- Middle pipe of a fire monitor's arch; it turns 80 L/s through a right angle and holds the control box.
- Datum: the corner where the two pipe axes meet, in the plane of the pipes. Seen from above, the water comes in by the first pipe and turns right into the second. Both neighbours are 102 mm pipes whose end faces stand 100 mm from the corner.
- Each neighbour has a socket 93 mm across and 8 deep, with a flat 1.5 deep on the outside of the bend and an 80 bore behind it, and is welded all round.
- Box rail: its seat's centre is 64 mm back from the corner along the first pipe, 24 outside that pipe's axis and 58 above the plane. The seat leans 31.4 degrees from the plane, facing up and outward. Two M6 screws, 24 apart up the seat's slope, square to the first pipe. The box weighs 2.5 kg.
- Loads: 1.2 MPa inside, and 925 N·m from the jet at either weld.
- Wet outdoors. 200 a year.

Both pipe axes lie in one plane, so the mould parts there and a single flat core forms the waterway. The material is A356, cast in sand and weldable.

The bend takes all the room between the end faces, a radius of 100, which keeps the water's turn easy. The bore is 90 and narrows to 80 at the ends. There the spigots, 92.9 outside, carry flats that set the angle of each weld; 4.9 mm of wall stands under a flat, and a 90 bore would break through it. If the 4.5 mm rims of bend and neighbour met square, they would leave the weld no groove, so the bend's rims have a 3 mm chamfer round the outside, and the 1.5 mm left inside it butts on the neighbour. The designers of both neighbours are asked for the same 3 mm chamfer round their end faces; the two make a V 3 mm deep.

The box's seat leans 31 degrees, but the arm under it rises straight along the pattern's pull, so it needs no loose core. Its end is then milled to the lean. The two screws therefore cross the arm at a slant, and the arm is widened by 8 mm on the side they slant toward, to 44 x 32, to keep metal beside their threads.

The part in FreeCAD (millimetres):

```python
"""Return bend. The pipes lie in the plane z = 0 with +Z up, and their axes meet at (0, 246, 0): the first pipe comes in along +Y, the second leaves along +X.
The TILT, ARCH, BOX and ARM places are in the monitor's own axes; RETURN_PLANE converts them."""

import math
import FreeCAD as App
import Part
from FreeCAD import Vector

TILT_X = -130
TILT_Z = 215
LEAD_IN = 0.5
PLAY = 0.1  # on the diameter of pilots and spigots
DRAFT, BLEND = 1.5, 3  # of the sand castings
COARSE = {3: 0.5, 4: 0.7, 5: 0.8, 6: 1, 8: 1.25, 10: 1.5, 12: 1.75}
UP = Vector(0, 0, 1)
PLUS_X = Vector(1, 0, 0)
PLUS_Y = Vector(0, 1, 0)
MINUS_Y = Vector(0, -1, 0)
PIPE_D, PIPE_BORE = 102, 90
END_BORE = 80
FLARE_L = 35
ARCH_Z = 428
RISER_END = 146
RETURN_BEND = 100
SPIGOT_D, SPIGOT_L, SPIGOT_FLAT, SPIGOT_CORNER = 93, 8, 1.5, 10  # on both ends of the return bend; the flats set the angles for welding
WELD_CHAMFER = 3  # round the bend's rims; with the same on the neighbours, it makes the weld's groove
RETURN_LEAN = math.degrees(math.atan2(-TILT_X, ARCH_Z - TILT_Z))
BOX_Z = 432
BOX_YS = (50, 182)
ARM_X, ARM_W, ARM_H, ARM_Z = 62, 36, 46, 418
ARM_CHEEK = 8  # on the side of the control box's arm that looks to the inside of the bend, toward which its screws slant
RAIL_SCREWS = (ARM_Z - BOX_Z - 12, ARM_Z - BOX_Z + 12)

RETURN_CENTRE = Vector(RETURN_BEND, RISER_END, 0)
RETURN_L = RETURN_BEND * math.pi / 2


def centreline(distance):
    """The point `distance` along the bend's centreline."""
    angle = distance / RETURN_BEND
    return RETURN_CENTRE + Vector(-math.cos(angle), math.sin(angle), 0) * RETURN_BEND


def pipe_section(distance, d):
    """A circle square to the centreline, `distance` along it."""
    section = Part.Wire([Part.makeCircle(d / 2)])
    turn = App.Rotation(UP, -math.degrees(distance / RETURN_BEND)) * App.Rotation(PLUS_X, 90)
    section.Placement = App.Placement(centreline(distance), turn)
    return section


def pipe(a, b, d):
    """The bend from a to b along its centreline."""
    return Part.Face(pipe_section(a, d)).revolve(RETURN_CENTRE, Vector(0, 0, -1), math.degrees((b - a) / RETURN_BEND))


def flare(a, b, d0, d1):
    path = Part.Wire([Part.Arc(centreline(a), centreline((a + b) / 2), centreline(b)).toShape()])
    return path.makePipeShell([pipe_section(a, d0), pipe_section(b, d1)], True, False)


def revolved(contour, origin, axis):
    """A solid of revolution from a half section (radius, z), set on an axis."""
    points = [Vector(r, 0, z) for r, z in contour + contour[:1]]
    solid = Part.Face(Part.makePolygon(points)).revolve(Vector(0, 0, 0), UP, 360)
    solid.Placement = App.Placement(origin, App.Rotation(UP, axis))
    return solid


def tapped(at, into, d, length):
    """A blind thread `length` long, drilled 2.5 pitches deeper."""
    pitch = COARSE[d]
    r, core, depth = d / 2, (d - pitch) / 2, length + 2.5 * pitch
    point = core / math.tan(math.radians(59))
    return revolved([(0, -1), (r, -1), (r, length), (core, length), (core, depth), (0, depth + point)], at, into)


def rounded_rectangle(x, y, z, width, height, radius):
    u, v = width / 2 - radius, height / 2 - radius
    corners = [(u, v, 0), (-u, v, 90), (-u, -v, 180), (u, -v, 270)]
    arcs = [Part.makeCircle(radius, Vector(x + dx, y + dy, z), UP, a, a + 90) for dx, dy, a in corners]
    edges = []
    for arc, following in zip(arcs, arcs[1:] + arcs[:1]):
        edges += [arc, Part.makeLine(arc.valueAt(arc.LastParameter), following.valueAt(following.FirstParameter))]
    return Part.Wire(edges)


def flatted_spigot(d):
    """The spigot of a welded joint, rising along +Z, with its flat toward -X."""
    r, c = d / 2, SPIGOT_CORNER
    flat = SPIGOT_FLAT - r
    x = flat + c  # centres of the rounded corners
    y = math.sqrt((r - c) ** 2 - x ** 2)
    reach = r / (r - c)
    middle = math.radians(180) - math.atan2(y, -x) / 2
    mx, my = x + c * math.cos(middle), y + c * math.sin(middle)
    section = Part.Wire([
        Part.Arc(Vector(x * reach, -y * reach, 0), Vector(r, 0, 0), Vector(x * reach, y * reach, 0)).toShape(),
        Part.Arc(Vector(x * reach, y * reach, 0), Vector(mx, my, 0), Vector(flat, y, 0)).toShape(),
        Part.makeLine(Vector(flat, y, 0), Vector(flat, -y, 0)),
        Part.Arc(Vector(flat, -y, 0), Vector(mx, -my, 0), Vector(x * reach, -y * reach, 0)).toShape(),
    ])
    length = SPIGOT_L - 0.2
    lead_in = Part.makeCone(r - LEAD_IN + length, r - LEAD_IN, length)
    lead_in.rotate(Vector(0, 0, 0), UP, 180)  # seam on the side of the flat
    return Part.Face(section).extrude(UP * SPIGOT_L).common(lead_in)


RETURN_PLANE = App.Placement(Vector(0, 0, ARCH_Z), App.Rotation(Vector(TILT_X, 0, TILT_Z - ARCH_Z), PLUS_Y, Vector(ARCH_Z - TILT_Z, 0, TILT_X), "ZXY"))
RETURN_BACK = RISER_END + RETURN_BEND
WELD_SPIGOTS = [
    App.Placement(Vector(0, RISER_END, 0), App.Rotation(PLUS_X, UP, MINUS_Y, "ZXY")),
    App.Placement(Vector(RETURN_BEND, RETURN_BACK, 0), App.Rotation(MINUS_Y, Vector(0, 0, -1), PLUS_X, "ZXY")),
]
to_return = RETURN_PLANE.inverse()
RETURN_PAD = App.Placement(to_return.multVec(Vector(ARM_X, BOX_YS[1], ARM_Z)), App.Rotation(PLUS_Y, -RETURN_LEAN))
pad_normal = RETURN_PAD.Rotation.multVec(UP)
RETURN_ARM_HOLES = [tapped(to_return.multVec(Vector(ARM_X, BOX_YS[1], BOX_Z + y)), pad_normal * -1, 6, 11) for y in RAIL_SCREWS]


def return_core():
    """The core of the bend: END_BORE at its ends, flaring to PIPE_BORE between them."""
    ends = [Part.makeCylinder(END_BORE / 2, SPIGOT_L + 1, plane.Base, plane.Rotation.multVec(UP)) for plane in WELD_SPIGOTS]
    return ends[0].multiFuse([
        flare(0, FLARE_L, END_BORE, PIPE_BORE),
        pipe(FLARE_L, RETURN_L - FLARE_L, PIPE_BORE),
        flare(RETURN_L - FLARE_L, RETURN_L, PIPE_BORE, END_BORE),
        ends[1],
    ]).removeSplitter()


def on_pipe(p):
    """Whether a point lies on the outside of the bend."""
    across = math.hypot(p.x - RETURN_CENTRE.x, p.y - RETURN_CENTRE.y) - RETURN_BEND
    return abs(math.hypot(across, p.z) - PIPE_D / 2) < 0.01


def return_casting():
    pad = RETURN_PAD.Base
    # arm for the control box, its end cut square to the box
    x, width, height, radius = pad.x + ARM_CHEEK / 2, ARM_W + ARM_CHEEK, ARM_W - 4, 8
    top = pad.z + ARM_H
    inset = top * math.tan(math.radians(DRAFT))
    arm = Part.makeLoft([
        rounded_rectangle(x, pad.y, 0, width, height, radius),
        rounded_rectangle(x, pad.y, top, width - 2 * inset, height - 2 * inset, radius - inset),
    ], True, True)
    beyond = Part.makeBox(200, 200, 100, Vector(-100, -100, 0))
    beyond.Placement = RETURN_PAD
    arm = arm.cut(beyond)
    body = pipe(0, RETURN_L, PIPE_D).fuse(arm).removeSplitter()
    # the foot of the arm
    foot = [e for e in body.Edges if e.BoundBox.XMax < RETURN_BEND / 4 and all(on_pipe(v.Point) for v in e.Vertexes)]
    return body.makeFillet(BLEND, foot)


bend = return_casting()
for plane in WELD_SPIGOTS:
    rim = PIPE_D / 2 - WELD_CHAMFER
    groove = revolved([(rim - 1, 1), (rim + 5, -5), (rim + 5, 1)], plane.Base, plane.Rotation.multVec(UP))
    spigot = flatted_spigot(SPIGOT_D - PLAY).transformed(plane.toMatrix())
    bend = bend.cut(groove).fuse(spigot).removeSplitter()
bend = bend.cut(return_core())
for hole in RETURN_ARM_HOLES:
    bend = bend.cut(hole)

result = bend.removeSplitter()
Part.show(result)
```
